Design the spring that holds the right half of a cleaning robot's bumper forward. It should press with 1 to 2 N at rest and at most 5.5 N when the bumper is 3 mm back.

The datum is midway between two posts on the chassis, level with their tops; x points outboard, y forward, z up. The post at x 6 can take a fixing, and the one at x −6 carries a 2 mm locating peg. The bumper's finger has its rear face at y 9.1, spanning x 41 to 55 and z −1.3 to 12, and can sway 2.2 mm sideways. A switch stands behind the finger: its case reaches y 5.2 and z 5.5, and its lever z 4.2. Household dust and damp; thousands of knocks; 30,000 a year.

A coil spring would need its own guide, so I use a flat leaf that is spring and bracket in one. It is blanked from hard 301 strip, 0.4 mm thick, and formed on a multi-slide.

The 18 mm wide foot has a screw hole and a peg hole, so one screw fixes it without letting it turn. It bends up into a wall, from which a blade 7 mm wide runs 37 mm outboard, the last 35 mm beyond a light bend. As fitted, and as drawn, the blade leans 6° forward and its tip meets the finger at x 46, which holds through the sway. It must be formed to 11°, so that its free tip stands 3 mm further forward. Near full travel the finger's edge at x 41 takes over.

Stiffness at the tip is 3 x 193,000 x 0.0373/37³ = 0.43 N/mm, so a preload of 3 mm gives 1.3 N. Fully back, 32 mm out from the wall, 0.66 N/mm x 5.1 mm gives 3.4 N and 3.4 x 32/0.187 = 580 MPa. With full sway toward the foot as well, it is about 3.9 N and 620 MPa, which hard strip bears. The inner corner where the blade leaves the wall has a radius of 1 mm, because this stress peaks just there and a crack would start from a sharp corner.

The blade stands at z 4.8 to 11.8, which lies wholly on the finger, and its lower edge clears the switch lever by 0.6 mm. Forming can easily leave that edge 0.2 mm lower, so with a gap of only 0.1 mm it could press on the lever near full travel.

CAD program (FreeCAD, mm):

```python
"""Right bumper leaf."""

import math
import FreeCAD as App
import Part
from FreeCAD import Vector

SMALL_CLEAR_D = 2.5
FINGER_Y = 127.5
LEAF_T, LEAF_W, LEAF_BEND_R, LEAF_ANGLE = 0.4, 7, 2.4, 6
LEAF_FOOT, LEAF_FOOT_W, LEAF_HOLES, LEAF_LENGTH = (29, 118.4, 22), 18, 6, 35


def polar(r, angle, about=(0, 0)):
    return about[0] + r * math.cos(math.radians(angle)), about[1] + r * math.sin(math.radians(angle))


def arc(start, middle, end):
    return Part.Arc(start, middle, end).toShape()


def pin(d, z0, z1, at=(0, 0)):
    return Part.makeCylinder(d / 2, abs(z1 - z0), Vector(at[0], at[1], min(z0, z1)))


def leaf_points():
    """Seen from above: where the leaf's light bend starts, and that bend's centre."""
    start = (LEAF_FOOT_W / 2 + 2, FINGER_Y + 0.1 - LEAF_FOOT[1] - LEAF_LENGTH * math.sin(math.radians(LEAF_ANGLE)))
    centre = (start[0], start[1] + LEAF_BEND_R)
    return start, centre


def make_right_bumper_leaf():
    """Drawn as fitted; free, its blade stands 5 degrees further forward. Its origin is midway between its holes, on the foot's underside."""
    (x, y), centre = leaf_points()
    t, r, half = LEAF_T, LEAF_BEND_R, LEAF_FOOT_W / 2
    z0 = t + r + 2  # the blade's lower edge, 0.6 above the switch's lever

    # foot and wall, drawn in (y, z) and extruded along x
    def foot_bend(radius, angle):
        return Vector(-half, *polar(radius, angle, (y - t - r, t + r)))

    edges = [arc(foot_bend(r + t, -90), foot_bend(r + t, -45), foot_bend(r + t, 0))]
    edges += Part.makePolygon([foot_bend(r + t, 0), Vector(-half, y, z0 + LEAF_W),
                               Vector(-half, y - t, z0 + LEAF_W), foot_bend(r, 0)]).Edges
    edges += [arc(foot_bend(r, 0), foot_bend(r, -45), foot_bend(r, -90))]
    edges += Part.makePolygon([foot_bend(r, -90), Vector(-half, -3.5, t),
                               Vector(-half, -3.5, 0), foot_bend(r + t, -90)]).Edges
    foot = Part.Face(Part.Wire(edges)).extrude(Vector(LEAF_FOOT_W, 0, 0))

    # blade, drawn in (x, y) and extruded upwards
    def blade_bend(radius, angle):
        return Vector(*polar(radius, angle, centre), z0)

    def tip(radius):
        return Vector(*polar(LEAF_LENGTH, LEAF_ANGLE, polar(radius, LEAF_ANGLE - 90, centre)), z0)

    end, middle = LEAF_ANGLE - 90, LEAF_ANGLE / 2 - 90
    edges = [arc(blade_bend(r + t, -90), blade_bend(r + t, middle), blade_bend(r + t, end))]
    edges += Part.makePolygon([blade_bend(r + t, end), tip(r + t), tip(r), blade_bend(r, end)]).Edges
    edges += [arc(blade_bend(r, end), blade_bend(r, middle), blade_bend(r, -90))]
    edges += Part.makePolygon([blade_bend(r, -90), Vector(0, y, z0),
                               Vector(0, y - t, z0), blade_bend(r + t, -90)]).Edges
    blade = Part.Face(Part.Wire(edges)).extrude(Vector(0, 0, LEAF_W))

    leaf = foot.fuse(blade).removeSplitter()
    root = Vector(half, y - t / 2, z0)  # inner corner between wall and blade, where the stress peaks
    leaf = leaf.makeFillet(1, [e for e in leaf.Edges if (e.CenterOfMass - root).Length < 0.01])
    return leaf.cut([pin(SMALL_CLEAR_D, -1, 1, (LEAF_HOLES, 0)), pin(2.2, -1, 1, (-LEAF_HOLES, 0))])


result = make_right_bumper_leaf()
Part.show(result)
```
